The elbow of a robot arm is driven by a gearmotor through one open gear stage of 1.5:1. You design the driving gear.

Heights are from the gearmotor's face.
- Shaft: 8 mm, 26 mm long, with a 3 mm wide key from 11 to 25 mm whose top is 5.2 mm from the axis.
- Driven wheel: 48 teeth, module 1, 20°, 8 mm wide, from 11.5 to 19.5 mm; axis 40 mm away.
- Guard: 36 mm bore up to 20.5 mm, then 23 mm bore up to 29 mm.

The wheel needs 10 N m at peak, in both directions, at no more than 20 rpm. Play shows at the fingertips, so the pair may have only 0.05 mm of backlash, of which your teeth take half. The gear must not creep along the shaft. 24 a year; light grease, indoors.

A ratio of 1.5 and 40 mm between axes give 32 teeth of module 1, 34 mm over the tips. At 24 a year they are hobbed on a turned blank.

The peak tooth force is 10/0.024 = 417 N. Over 8 mm of width, with a form factor of about 0.36, the root stress is 417/(8 × 1 × 0.36) = 145 MPa. C45 takes that without hardening. Each tooth is thinned by 0.025 mm for its share of the backlash.

Beside the teeth stands a hub 21 mm across and 8 mm long. It lengthens the bore to 16 mm, so 13.5 mm of the key lie in it. The set screw's hole is wider than the keyway and cuts 2.6 mm out of its sides, so the key bears over 10.9 mm: 6.7 N m at 4 mm radius is 1,670 N, or about 130 MPa on its side. The hub also has room for an M4 set screw over the keyway, with 5 mm of thread, which presses on the key and stops the gear from creeping. The keyway is broached, 0.2 mm deeper than the key.

The part in build123d (millimetres):

```python
"""Elbow pinion. z = 0 is the toothed end, 11.5 mm from the gearmotor's face; the hub points away from the gearmotor."""

import math
from typing import NamedTuple
from build123d import *

NX = (-1, 0, 0)
PITCH = {2.5: 0.45, 3: 0.5, 4: 0.7, 5: 0.8, 6: 1, 8: 1.25, 10: 1.5}
MODULE = 1
GEAR_WIDE = 8
PINION_TEETH = 32
ELBOW_BACKLASH = 0.025
GEARMOTOR_SHAFT = 8
KEY, KEY_TOP, PINION_HUB = (3, 14), 5.2, 21  # DIN 6885 key in the gearbox's shaft


def rod(at, way, d, length):
    return Solid.make_cylinder(d / 2, length, Plane(at, z_dir=way))


def block(x0, x1, y0, y1, z0, z1):
    return Solid.make_box(abs(x1 - x0), abs(y1 - y0), abs(z1 - z0), Plane((min(x0, x1), min(y0, y1), min(z0, z1))))


def cut(*shapes):
    add(list(shapes), mode=Mode.SUBTRACT)


def outline(points, plane=Plane.XY):
    """A face through corners (u, v) or (u, v, radius)."""
    spots, edges, turns = [Vector(p[0], p[1]) for p in points], [], []
    for k, (p, here) in enumerate(zip(points, spots)):
        back, on = (spots[k - 1] - here).normalized(), (spots[(k + 1) % len(spots)] - here).normalized()
        r, half = p[2] if len(p) > 2 else 0, math.acos(max(-1, back.dot(on))) / 2
        reach = r / math.tan(half)
        turns.append((here + back * reach, here + (back + on).normalized() * (r / math.sin(half) - r) if r else None, here + on * reach))
    for k, (first, middle, last) in enumerate(turns):
        if (turns[k - 1][2] - first).length > 1e-6:
            edges.append(Edge.make_line(turns[k - 1][2], first))
        if middle is not None:
            edges.append(Edge.make_three_point_arc(first, middle, last))
    return plane * Face(Wire(edges))


class Hole(NamedTuple):
    kind: str
    d: float
    at: tuple
    way: tuple
    depth: float
    through: bool = True
    pitch: float = 0

    @property
    def lead(self):
        return (self.pitch or PITCH[self.d]) if self.kind == "tap" else 0

    @property
    def core(self):
        if self.kind == "ream" and self.d > 13:
            return math.floor(2 * self.d - 0.2) / 2
        return round(self.d - {"tap": self.lead, "ream": 0.2, "plain": 0}[self.kind], 2 if self.d < 3 else 1)

    @property
    def drilled(self):
        return self.depth + (0 if self.through else 3 * self.lead)


def bore(holes):
    cut(*(rod(h.at, h.way, h.d, h.depth) for h in holes))
    if blind := [h for h in holes if h.drilled > h.depth]:
        cut(*(rod(h.at, h.way, h.core, h.drilled) for h in blind))


def tooth_gaps(teeth, backlash, z0, z1):
    """What the hob takes away round involute teeth of 20 degrees; a tooth stands on +x."""
    pitch, angle = MODULE * teeth / 2, math.radians(20)
    base, root, tip = pitch * math.cos(angle), pitch - 1.25 * MODULE, pitch + MODULE + 0.3

    def flank(r):
        a = math.acos(min(1, base / r))
        return (math.pi * MODULE / 2 - backlash) / (2 * pitch) + math.tan(angle) - angle - math.tan(a) + a
    polar, step, gaps = lambda r, a: Vector(r * math.cos(a), r * math.sin(a), z0), math.tau / teeth, []
    for k in range(teeth):
        a, b = ([polar(r, k * step + (flank(r) if first else step - flank(r))) for r in (root, pitch, tip)] for first in (True, False))
        gaps.append(Solid.extrude(Face(Wire([Edge.make_three_point_arc(*a), Edge.make_line(a[2], b[2]), Edge.make_three_point_arc(*b[::-1]), Edge.make_line(b[0], a[0])])), (0, 0, z1 - z0)))
    return gaps


def bored(side, d):
    return [(d / 2, side[0][1]), *side, (d / 2, side[-1][1])]


def gear_side(teeth, z0, z1):
    r = MODULE * (teeth + 2) / 2
    return [(r - 0.3, z0), (r, z0 + 0.3), (r, z1 - 0.3), (r - 0.3, z1)]


ELBOW_PINION = [*gear_side(PINION_TEETH, 0, GEAR_WIDE), (PINION_HUB / 2, GEAR_WIDE), (PINION_HUB / 2, 2 * GEAR_WIDE - 0.5), (PINION_HUB / 2 - 0.5, 2 * GEAR_WIDE)]
KEYWAY = KEY_TOP + 0.2
PINION_HOLES = [Hole("tap", 4, (PINION_HUB / 2, 0, GEAR_WIDE + 4), NX, 7.2)]
profile = bored(ELBOW_PINION, GEARMOTOR_SHAFT)
holes = PINION_HOLES
flats = [block(0, KEYWAY, -KEY[0] / 2, KEY[0] / 2, 0, 2 * GEAR_WIDE), *tooth_gaps(PINION_TEETH, ELBOW_BACKLASH, 0, GEAR_WIDE)]

with BuildPart() as piece:
    revolve(outline(profile, Plane.XZ), Axis.Z)
    if flats:
        cut(*flats)
    if holes:
        bore(holes)

result = piece.part
```
